A split-core current transformer needs a half housing for its wound part: two per unit, 40,000 a year, with money for one mould. Measure from the middle of the window's lower edge, on the plane where the halves meet. The window is 82 x 122 mm; beside it, centred at ±57, stand taped coils 27.5 wide, 32.7 deep and 119.7 high, on a U core of 15 x 20 section whose back lies 3 to 18 below. A removable yoke housing lands at 122, with 31.2 mm between its inner bosses; its 15 x 20 core legs enter the coils from above, and 5 mm cross pins at ±65, 140.5 up, hold it against 136 N per pin hole. Terminal pads, 9 x 18 x 1.5, lie at ±20.5, 30.5 down, under a cover with 6 mm wide hooks at ±7. From each pad a collar, 6.5 across and 1.7 high, and a solder tag, 6.5 wide, 8 high and 12.5 to 14 from the middle, rise into the housing. M5 clamp screws and nuts must reach the bar. Expect 117 C and a 3 kV test.

One mould has to give both halves, so the joint has a tongue on the right and a rebate on the left, and a shell mates with its copy. A small ridge on the tongue melts in ultrasonic welding, which closes the wall round the window for the 3 kV test. The material is injection-moulded PC V0, because ABS would soften at 117 C. Walls are 2 mm and leave 0.25 mm beside the coils at the joint.

Two ears, 2.4 mm thick and 3.4 at the eye, rise into the yoke. Their 5.5 mm holes lie 0.1 mm below the pin axis, which leaves the yoke less room to rise. Ribs inside the ears and chamfered mouths lead the yoke's core legs in.

Seven lugs have 8.4 x 5 mm slots that stop an M5 nut turning. Their screw passages are cored from inside, so the mould needs no slides. But they open the wall behind the leg lugs to the coils, and a clamp screw is as live as the bar it touches, so there the coils' tape must stand the 3 kV, not the shell. Gussets back the six leg lugs. Pockets hold 3.5 mm of one end of each terminal pad, and two ledges take the cover's hooks.

The part in CadQuery (millimetres):

```python
"""Body shell, drawn lying down: y runs up and z outward from the joint; the origin is 46 mm below the window's lower edge."""

from math import cos, radians, sin, tan
import cadquery as cq

WIDTH, DEPTH, WALL, CORNER_R, EDGE_R = 146, 38, 2, 5, 1.5
WINDOW_W, WINDOW_H, WINDOW_R = 82, 122, 0.5  # CT window for bars 80 x 10 lying, or 120 x 10 upright
BASE_H, YOKE_H = 25, 32
DRAFT, PLAY = 0.5, 0.2
RIM_W, RIM_H = 3.5, 0.4
FIELD_W, FIELD_H, MID_FIELD_W, MID_FIELD_H, FRAME_W = 7.5, 5.5, 11, 7.5, 0.6
RIB, RIB_X, INSIDE_R, TONGUE, WELD_GAP = 1.3, 36, 0.5, 0.9, 0.1
DIRECTOR_W, DIRECTOR_H, DIRECTOR_ANGLE = 0.4, 0.3, 60  # the ridge that melts in the weld
PLINTH_W, PLINTH_D, PLINTH_H = 58, 33, 5.5
BARRIER_W, BARRIER_D, BARRIER_H = 27, 30, 2.8
COVER_H = 15.5
BASE = COVER_H + PLINTH_H
SILL = BASE + BASE_H
TOP = SILL + WINDOW_H
ROOF = TOP + YOKE_H
BARRIER = COVER_H - BARRIER_H
FIELD_Y = BASE + 5.5
FACE = DEPTH / 2
PANEL = FACE - RIM_H
INSIDE = PANEL - WALL
LEG_W = (WIDTH - WINDOW_W) / 2
LEG_X = (WIDTH - LEG_W) / 2
SIDES = (-1, 1)
LEG_LUG_L, LEG_LUG_W, END_LUG_L, END_LUG_W, LUG_H = 10, 14.5, 9, 12, 10.5
LUG_INSET = 2.8
LUG_PITCH = 40
SLOT_L, SLOT_W, SLOT_DEPTH, PASSAGE_W, PASSAGE_H = 5, 8.4, 9.5, 5.5, 8.5
GUSSET_L, GUSSET_T = 10.5, 2.5
LUG_X = (WINDOW_W + LEG_LUG_L) / 2 + LUG_INSET
LEG_LUGS = [cq.Location((s * LUG_X, (SILL + TOP) / 2 + i * LUG_PITCH, PANEL), (0, 0, 1), 90 - s * 90)
            for s in SIDES for i in (-1, 0, 1)]
BASE_LUG = cq.Location((0, SILL - LUG_INSET - END_LUG_L / 2, PANEL), (0, 0, 1), 90)
PIN_X, PIN_Y, PIN_HOLE = 65, TOP + 18.5, 5.5
DRAW_DOWN = 0.1  # the ears' holes lie so far under the pin axis, which leaves the yoke less room to rise
EAR_Y = PIN_Y - DRAW_DOWN
EAR_FACE, EAR_T, EAR_R, EAR_W, EAR_KNEE, EAR_SLOPE = 15.4, 2.4, 5, 20.8, 6, 52
EAR_BOSS, GUIDE_L, GUIDE_W, GUIDE_H = 1, 8.5, 2.5, 4
LEAD_IN, MOUTH_CHAMFER = 1.6, 0.6
EAR_INSIDE = EAR_FACE - EAR_T
THREAD = 5
CORE_T = 15
CORE_D = 20
CORE_PLAY = 0.3
CORE_BOTTOM = BASE + 7
MOUTH_W, MOUTH_D = CORE_T + 1, CORE_D + 1
TERMINAL_X = 20.5
STRIP_T = 1.5
PAD_W = 9
PAD_L = 18
TAG_W = 6.5
TAG_X = 14
KEEPER_GAP, KEEPER_T, KEEPER_PLAY = 11, 1.2, 0.1
KEEPER_W, KEEPER_H = PAD_W + 2 * (KEEPER_PLAY + KEEPER_T), STRIP_T + KEEPER_PLAY + KEEPER_T
CATCH_X = 7
CATCH_W = 6
LEDGE_H = 4.2
CATCH_HOLE = 2.8


def pair(x, y):
    return [(s * x, y) for s in SIDES]


def pad(places, width, height, root, tip, draft=DRAFT):
    """Drafted rectangular ribs, bosses or pockets from z = root to z = tip."""
    return (
        cq.Workplane(origin=(0, 0, root))
        .pushPoints(places)
        .rect(width, height)
        .extrude(tip - root, taper=draft)
    )


def frames(places, width, height):
    """Raised frames for the terminal and polarity marks."""
    return (
        cq.Workplane(origin=(0, 0, PANEL))
        .pushPoints(places)
        .rect(width, height)
        .pushPoints(places)
        .rect(width - 2 * FRAME_W, height - 2 * FRAME_W)
        .extrude(RIM_H / 2)
    )


def lug(length, width, gussets=False):
    """A bar clamp lug with its nut slot; the clamp screw runs along x."""
    part = pad([(0, 0)], length, width, 0, LUG_H)
    if gussets:
        for s in SIDES:
            part = part.union(pad([((length / 2 + GUSSET_L) / 2, s * (width - GUSSET_T) / 2)],
                                  length / 2 + GUSSET_L, GUSSET_T, 0, LUG_H))
        crest, end = length / 2 - PLAY, length + GUSSET_L
        part = part.cut(
            cq.Workplane("XZ")
            .polyline([(crest, LUG_H), (crest + GUSSET_L, 0), (end, 0), (end, LUG_H)])
            .close()
            .extrude(width, both=True)
        )
    return part.cut(pad([(0, 0)], SLOT_L, SLOT_W, LUG_H, LUG_H - SLOT_DEPTH))


def passages(length):
    """The screw's way through both walls of a lug, cored from inside the case."""
    foot = (PASSAGE_W + PLAY) / 2
    head = foot - (PASSAGE_H + WALL) * tan(radians(DRAFT))
    arch = (
        cq.Workplane("YZ", origin=(SLOT_L / 2 - PLAY, 0, 0))
        .polyline([(-foot, -WALL), (foot, -WALL), (head, PASSAGE_H), (-head, PASSAGE_H)])
        .close()
        .extrude((length - SLOT_L) / 2 + 2 * PLAY)
        .edges("|X")
        .edges(">Z")
        .fillet(THREAD / 2)
    )
    return arch.union(arch.mirror("YZ"))


def body_outline(inset=0, z=0):
    side, window = WIDTH / 2 - inset, WINDOW_W / 2 + inset
    bottom, sill, top = BASE + inset, SILL - inset, TOP - inset
    corner_r, window_r = CORNER_R - inset, WINDOW_R + inset
    return (
        cq.Workplane(origin=(0, 0, z))
        .moveTo(-side, top)
        .lineTo(-side, bottom + corner_r)
        .tangentArcPoint((corner_r, -corner_r))
        .lineTo(side - corner_r, bottom)
        .tangentArcPoint((corner_r, corner_r))
        .lineTo(side, top)
        .lineTo(window, top)
        .lineTo(window, sill + window_r)
        .tangentArcPoint((-window_r, -window_r))
        .lineTo(window_r - window, sill)
        .tangentArcPoint((-window_r, window_r))
        .lineTo(-window, top)
        .close()
    )


def body_seam(inset, root, tip, draft=0):
    """The body's outline with its terminal block, from z = root to z = tip."""
    return (
        body_outline(inset, root)
        .extrude(tip - root, taper=draft)
        .union(pad([(0, BASE)], PLINTH_W - 2 * inset, 2 * (PLINTH_H - inset), root, tip, draft))
        .union(pad([(0, BASE)], BARRIER_W - 2 * inset, 2 * (PLINTH_H + BARRIER_H - inset), root, tip, draft))
    )


def hollow():
    """The room inside a shell."""
    return body_outline(WALL).extrude(INSIDE, taper=DRAFT).faces(">Z").edges().fillet(INSIDE_R)


def weld_joint(shell, openings):
    # A step joint along every wall: tongue on the right, rebate on the left, so that a shell mates with its copy
    rebate = (
        body_seam(WALL - TONGUE - WELD_GAP, 0, TONGUE)
        .cut(body_seam(WALL + PLAY, 0, TONGUE))
        .cut(pad([(WIDTH / 2, TOP / 2)], WIDTH, 2 * TOP, 0, TONGUE, 0))
    )
    tongue = body_seam(WALL - TONGUE, 0, -TONGUE).cut(body_seam(WALL, 0, -TONGUE))
    # An energy director as moulded; welding melts it into the floor of the other shell's rebate
    slope, ridge = DIRECTOR_ANGLE / 2, -TONGUE - DIRECTOR_H
    spread = DIRECTOR_H * tan(radians(slope))
    director = body_seam(WALL - (TONGUE + DIRECTOR_W) / 2, -TONGUE, ridge, slope).cut(
        body_seam(WALL - (TONGUE - DIRECTOR_W) / 2 - spread, ridge, -TONGUE, slope)
    )
    # Both end at the middle of the shell and at the openings in its walls
    for x, y, width, height in [(-WIDTH / 2, TOP / 2, WIDTH, 2 * TOP), *openings]:
        tongue = tongue.cut(pad([(x, y)], width, height, 0, -TONGUE, 0))
        director = director.cut(pad([(x, y)], width + 2 * spread, height + 2 * spread, ridge, -TONGUE, slope))
    return shell.cut(rebate).union(tongue).union(director)


def body_outside():
    """The outer form of a body shell, before it is cored out."""
    part = (
        body_outline()
        .extrude(FACE, taper=DRAFT)
        .faces(">Z")
        .edges("not >Y")
        .fillet(EDGE_R)
    )
    # Panel inside the raised rim
    part = (
        part.cut(body_outline(RIM_W, PANEL).extrude(WALL))
        .cut(pad(pair(LEG_X, TOP), LEG_W - 2 * RIM_W, 3 * RIM_W, PANEL, PANEL + WALL, 0))
        .cut(pad([(0, BASE)], PLINTH_W - RIM_W, 3 * RIM_W, PANEL, PANEL + WALL, 0))
        .union(frames(pair(TERMINAL_X, FIELD_Y), FIELD_W, FIELD_H))
        .union(frames([(0, FIELD_Y)], MID_FIELD_W, MID_FIELD_H))
    )
    # Terminal block
    part = (
        part.union(pad([(0, BASE)], PLINTH_W, 2 * PLINTH_H, 0, PLINTH_D / 2))
        .union(pad([(0, COVER_H)], BARRIER_W, 2 * BARRIER_H, 0, BARRIER_D / 2))
        .union(pad(pair(TERMINAL_X, COVER_H), KEEPER_W, 2 * KEEPER_H, 0, PAD_L / 2 + KEEPER_PLAY + KEEPER_T))
    )
    # Ears
    outer, inner = PIN_X + EAR_R, PIN_X + EAR_R - EAR_W
    crown = [(PIN_X + EAR_R * cos(radians(a)), EAR_Y + EAR_R * sin(radians(a)))
             for a in ((90 + EAR_SLOPE) / 2, 90 + EAR_SLOPE)]
    ear = (
        cq.Workplane()
        .moveTo(outer, EAR_Y)
        .threePointArc(*crown)
        .lineTo(inner, TOP + EAR_KNEE)
        .lineTo(inner, TOP - WALL)
        .lineTo(outer, TOP - WALL)
        .close()
        .extrude(EAR_FACE, taper=DRAFT)
    )
    part = part.union(ear).union(ear.mirror("YZ"))
    # Lugs
    leg_lug = lug(LEG_LUG_L, LEG_LUG_W, gussets=True).val()
    for place in LEG_LUGS:
        part = part.union(leg_lug.moved(place))
    return part.union(lug(END_LUG_L, END_LUG_W).val().moved(BASE_LUG))


def guides():
    """A stiffener inside each ear, and on it a rib with a sloped top, whose flank leads the core stub to the mouth."""
    edge, foot, knee = LEG_X + MOUTH_W / 2, TOP - RIB, TOP + GUIDE_L
    low = EAR_INSIDE - GUIDE_H
    part = (
        cq.Workplane(origin=(0, 0, EAR_INSIDE))
        .polyline([(edge, TOP), (edge, foot), (edge + GUIDE_W, foot),
                   (edge + GUIDE_W, TOP + GUIDE_L * GUIDE_W / LEAD_IN)])
        .close()
        .extrude(-GUIDE_H, taper=DRAFT)
        .union(pad([(edge + (LEAD_IN + GUIDE_W) / 2, (foot + EAR_Y) / 2)],
                   GUIDE_W - LEAD_IN, EAR_Y - foot, EAR_INSIDE, low))
    )
    slope = (
        cq.Workplane("YZ")
        .polyline([(knee, low), (ROOF, low), (ROOF, EAR_INSIDE), (knee + GUIDE_H, EAR_INSIDE)])
        .close()
        .extrude(WIDTH / 2)
    )
    part = part.cut(slope).union(
        pad([(edge + GUIDE_W / 2, (foot + EAR_Y) / 2)], WALL, EAR_Y - foot, EAR_INSIDE, EAR_INSIDE - EAR_BOSS)
    )
    return part.union(part.mirror("YZ"))


part = (
    body_outside()
    .cut(hollow())
    .cut(pad([(0, BASE)], PLINTH_W - 2 * WALL, 2 * (PLINTH_H - WALL), 0, PLINTH_D / 2 - WALL))
    .cut(pad([(0, COVER_H + WALL)], BARRIER_W - 2 * WALL, 2 * BARRIER_H, 0, BARRIER_D / 2 - WALL))
)
leg_passages = passages(LEG_LUG_L).val()
for place in LEG_LUGS:
    part = part.cut(leg_passages.moved(place))
part = part.cut(passages(END_LUG_L).val().moved(BASE_LUG))

# Room between the ears, and the chamfered leg mouths
part = part.cut(
    cq.Workplane("YZ")
    .polyline([(TOP, 0), (ROOF, 0), (ROOF, EAR_INSIDE), (TOP - EAR_INSIDE * tan(radians(DRAFT)), EAR_INSIDE)])
    .close()
    .extrude(WIDTH / 2, both=True)
)
side, flare = MOUTH_W / 2, MOUTH_W / 2 + 2 * MOUTH_CHAMFER
for x, y in pair(LEG_X, TOP):
    part = part.cut(
        cq.Workplane(origin=(x, y, 0))
        .polyline([(-side, -1.5 * WALL), (side, -1.5 * WALL), (side, -MOUTH_CHAMFER),
                   (flare, MOUTH_CHAMFER), (-flare, MOUTH_CHAMFER), (-side, -MOUTH_CHAMFER)])
        .close()
        .extrude(MOUTH_D / 2, taper=DRAFT)
    )

# Inside each ear: a guide and a ramp for the core stub, and the eye
part = part.union(guides())
for s in SIDES:
    part = part.union(
        cq.Workplane("YZ", origin=(s * LEG_X, 0, 0))
        .polyline([(TOP - PLAY, MOUTH_D / 2), (TOP + EAR_KNEE, EAR_INSIDE), (TOP - PLAY, EAR_INSIDE)])
        .close()
        .extrude(RIB / 2, both=True)
    )
part = part.union(
    cq.Workplane(origin=(0, 0, EAR_INSIDE))
    .pushPoints(pair(PIN_X, EAR_Y))
    .circle(EAR_R - PLAY)
    .extrude(-EAR_BOSS)
).cut(cq.Workplane().pushPoints(pair(PIN_X, EAR_Y)).circle(PIN_HOLE / 2).extrude(DEPTH))

# Cradles for the core and shelves for the bobbins, which are bedded on them in resin
for low, high in ((BASE + RIB, CORE_BOTTOM), (CORE_BOTTOM + CORE_T + CORE_PLAY, SILL - RIB)):
    part = part.union(pad(pair(RIB_X, (low + high) / 2), RIB, high - low, INSIDE, 0))
part = part.union(pad(pair(RIB_X, CORE_BOTTOM), RIB, 2 * WALL, INSIDE, CORE_D / 2 + PLAY))
shelf = (LEG_W - CORE_T) / 2 - CORE_PLAY - RIB
for s in SIDES:
    part = part.union(pad(pair(LEG_X + s * ((LEG_W - shelf) / 2 - RIB), SILL - RIB / 2), shelf, RIB, INSIDE, 0))

# Each shell's keeper takes one end of a terminal in a pocket; the wire's lug lies between them
part = part.cut(
    pad(pair(TERMINAL_X, COVER_H + KEEPER_PLAY - KEEPER_H), KEEPER_W, 2 * KEEPER_H, 0, KEEPER_GAP / 2)
).cut(
    pad(pair(TERMINAL_X, COVER_H - STRIP_T / 2), PAD_W + 2 * KEEPER_PLAY, STRIP_T + 2 * KEEPER_PLAY,
        0, PAD_L / 2 + KEEPER_PLAY)
)

# A slot in the floor for each terminal's tag and collar
inner, outer = TAG_X - STRIP_T - PLAY, TERMINAL_X + TAG_W / 2 + PLAY
part = part.cut(pad(pair((inner + outer) / 2, COVER_H), outer - inner, 3 * WALL, 0, TAG_W / 2 + PLAY))

# Ledges and openings for the cover's catches
part = part.union(
    pad(pair(CATCH_X + RIB / 2, BARRIER + (RIB + LEDGE_H) / 2), WALL, LEDGE_H - RIB, BARRIER_D / 2 - WALL, 0)
).cut(
    pad(pair(CATCH_X - CATCH_HOLE / 2, BARRIER), CATCH_HOLE, 2 * (LEDGE_H + PLAY), 0, CATCH_W / 2 + PLAY)
)

openings = [
    (LEG_X, TOP, MOUTH_W, 3 * WALL),
    ((inner + outer) / 2, COVER_H, outer - inner, 3 * WALL),
    (CATCH_X - CATCH_HOLE / 2, BARRIER, CATCH_HOLE, 2 * (LEDGE_H + PLAY)),
]
result = weld_joint(part, openings)
```
